At the right end of a heat sealer's press, a guide rod and its spring stand on a steel deck, beside the place where an operator lays pouches. A fixed guard must keep fingers away from them at the front, right and rear. Positions: x to the right from the machine's middle, y to the rear from the rod's axis, z up from the deck.

- Deck: M4 threads at (117.5, 30) and (148.5, 30). It ends at x = 160, and a screw recess starts at y = 43.
- Rod guide: its flange fills x 114 to 152, y ±19, to z = 8.
- The moving head's own covers come down inside this guard. Their outer faces are at y = ±20.5 and x = 151.5; their lower edge travels between z = 41 and 51. Overlap them by at least 10 mm and stay 1 mm clear.
- The work table ends at x = 103. Leads from the hot jaw enter from that side, which stays open.
- Loads: knocks and daily wiping with alcohol.
- Quantity: 300 a year.

Three sides need covering and the fourth must stay open for the jaw's leads, so the guard is a U of 1.52 mm steel sheet, laser cut, bent and powder coated.

It starts at x = 108, 5 mm from the table, and ends at 155.5. Before paint, its inside clears the moving covers by about 1.5 mm at front and rear and 2.5 mm at the end. It is 65.5 mm high: with the head open the covers' edge is at 51, so 14.5 mm still overlaps.

The foot can't turn inward, because the rod guide's flange leaves only 3 mm there. It turns out to the rear instead, reaches 12.5 mm behind the wall, and has two 4.5 mm holes over the deck's threads. At the rear corner the foot's bend would run into the upright bend, so a 3.5 mm high relief separates them.

The front wall's free top corner is nearest to the operator's hands and is bevelled by 5 mm. The rear one is rounded.

CAD program (build123d, mm):

```python
"""Right guard. A U round the head's end with a foot at the rear; the origin is on the deck, in the middle of its open side."""

from build123d import *

CLEAR = {3: 3.4, 4: 4.5, 5: 5.5, 6: 6.6, 8: 9, 10: 11}
DEPTH = 260
BEND_RELIEF = 0.5
SHEET_CORNER = 2
GUARD_T, GUARD_R = 1.52, 1.5
LOWER_GUARD_L = 47.5
LOWER_GUARD_W = 47
LOWER_GUARD_H = 65.5
LOWER_GUARD_FOOT = 12.5
LOWER_GUARD_SPOTS, LOWER_GUARD_BEVEL = [(x, 30) for x in (9.5, 40.5)], 5
LOW = (Align.CENTER, Align.CENTER, Align.MIN)


def block(x, y, z0, z1, mode=Mode.ADD):
    with Locations((0, 0, z0)):
        Box(x, y, z1 - z0, align=LOW, mode=mode)


def folded(plane, size, t, r, opening, opening_at):
    """The section of a sheet folded round a rectangle of that outer size, less an opening."""
    with BuildSketch(plane) as section:
        RectangleRounded(*size, r + t)
        RectangleRounded(size[0] - 2 * t, size[1] - 2 * t, r, mode=Mode.SUBTRACT)
        with Locations(opening_at):
            Rectangle(*opening, mode=Mode.SUBTRACT)
    return section.sketch


def top_edges(builder):
    return builder.edges().group_by(Axis.Z)[-1]


bend, rear = GUARD_R + GUARD_T, LOWER_GUARD_W / 2
with BuildPart() as guard:
    walls = folded(Plane.XY, (2 * LOWER_GUARD_L, LOWER_GUARD_W), GUARD_T, GUARD_R, (2 * LOWER_GUARD_L, DEPTH), (-LOWER_GUARD_L, 0))
    extrude(walls, LOWER_GUARD_H)
    with Locations((0, rear)):
        block(2 * LOWER_GUARD_L, 2 * (bend + GUARD_T), 0, bend + BEND_RELIEF, Mode.SUBTRACT)  # relief where the foot's bend meets the corner
    corners = top_edges(guard).group_by(Axis.X)[0].sort_by(Axis.Y)
    chamfer(corners[0], LOWER_GUARD_BEVEL)
    fillet(top_edges(guard).group_by(Axis.X)[0], SHEET_CORNER)
    foot = LOWER_GUARD_FOOT + GUARD_T
    heel = folded(Plane.YZ.shift_origin((0, rear + LOWER_GUARD_FOOT, foot)), (2 * foot, 2 * foot), GUARD_T, GUARD_R, (4 * foot, 2 * foot), (0, foot))
    extrude(split(heel, Plane.XZ.offset(-rear - GUARD_R - 1), mode=Mode.PRIVATE), LOWER_GUARD_L - bend, dir=(1, 0, 0))
    with BuildSketch() as sole:
        with Locations((0, rear + LOWER_GUARD_FOOT)):
            Rectangle(LOWER_GUARD_L, LOWER_GUARD_FOOT - GUARD_R - BEND_RELIEF, align=(Align.MIN, Align.MAX))
        fillet(sole.vertices().group_by(Axis.Y)[-1], SHEET_CORNER)
        with Locations(*LOWER_GUARD_SPOTS):
            Circle(CLEAR[4] / 2, mode=Mode.SUBTRACT)
    extrude(amount=GUARD_T)

result = guard.part
```
